A grill lid's rear wall is only 0.6 mm thick, and the hinges would tear it. I need a reinforcement inside each rear corner that leads the hinge moment into the lid's end wall. That makes two a lid, 40,000 a year, and one part number should serve both ends.

Datum is the inside corner, where rear wall and end wall meet. The hinge's two M6 screws pass through the rear wall 54.2 mm from the end wall. The end wall's flange is cut away over 86 mm of height to let the part reach the rear wall; the screws are 11 and 33 mm below the middle of that window. The end wall is flat for 29 mm from the rear wall, and the part is welded there. Its inside corner radius is about 2 mm.

With the lid open each hinge brings about 6 N m, about an axis along the rear wall. It sees 260 °C.

The moment twists whatever links the screws to the end wall. In a strip 82 mm high and 2.5 mm thick, 6 N m gives 3 × 6,000 / (82 × 2.5²) = 35 MPa. The 0.6 mm skin alone, over the same height, would see about 610.

So the part is a folded angle of 2.5 mm S355, blanked, bent and tumbled. It is welded to the end wall before both get their heat-resistant powder.

Its height of 82 mm leaves 2 mm above and below in the window. The short leg is 28 mm and stays on the flat of the end wall. The long leg is 64 mm, 10 mm past the screw line. The bend's 4 mm inside radius makes 6.5 mm outside, which clears the pressed corner.

Four 6.6 mm holes, 11 and 33 mm above and below the middle, let the same piece be turned over for the other end.

The model, in CadQuery:

```python
"""Lid angle."""

import cadquery as cq

Y = 385
T = 0.8
ANGLE_T, ANGLE_R = 2.5, 4  # the angles that lead loads past the thin walls into the corners
M6 = 6.6
HINGE_Y = 330
HINGE_Z = 881
UPPER_BOLTS = (25, 47)
LID_ANGLE_Z = 939
LID_ANGLE_H = 82
SIDES = (-1, 1)

reach = Y - T - HINGE_Y
short = 28
high = LID_ANGLE_H
bolts = [HINGE_Z + z - LID_ANGLE_Z for z in UPPER_BOLTS]

t = ANGLE_T
outer_r = ANGLE_R + t

angle = (
    cq.Workplane("XY")
    .moveTo(-short, 0)
    .lineTo(-outer_r, 0)
    .tangentArcPoint((0, outer_r), relative=False)
    .lineTo(0, reach + 10)
    .lineTo(-t, reach + 10)
    .lineTo(-t, outer_r)
    .tangentArcPoint((-outer_r, t), relative=False)
    .lineTo(-short, t)
    .close()
    .extrude(high / 2, both=True)
)

punches = (
    cq.Workplane("YZ")
    .pushPoints([(reach, s * z) for s in SIDES for z in bolts])
    .circle(M6 / 2)
    .extrude(t, both=True)
)

result = angle.cut(punches)
```
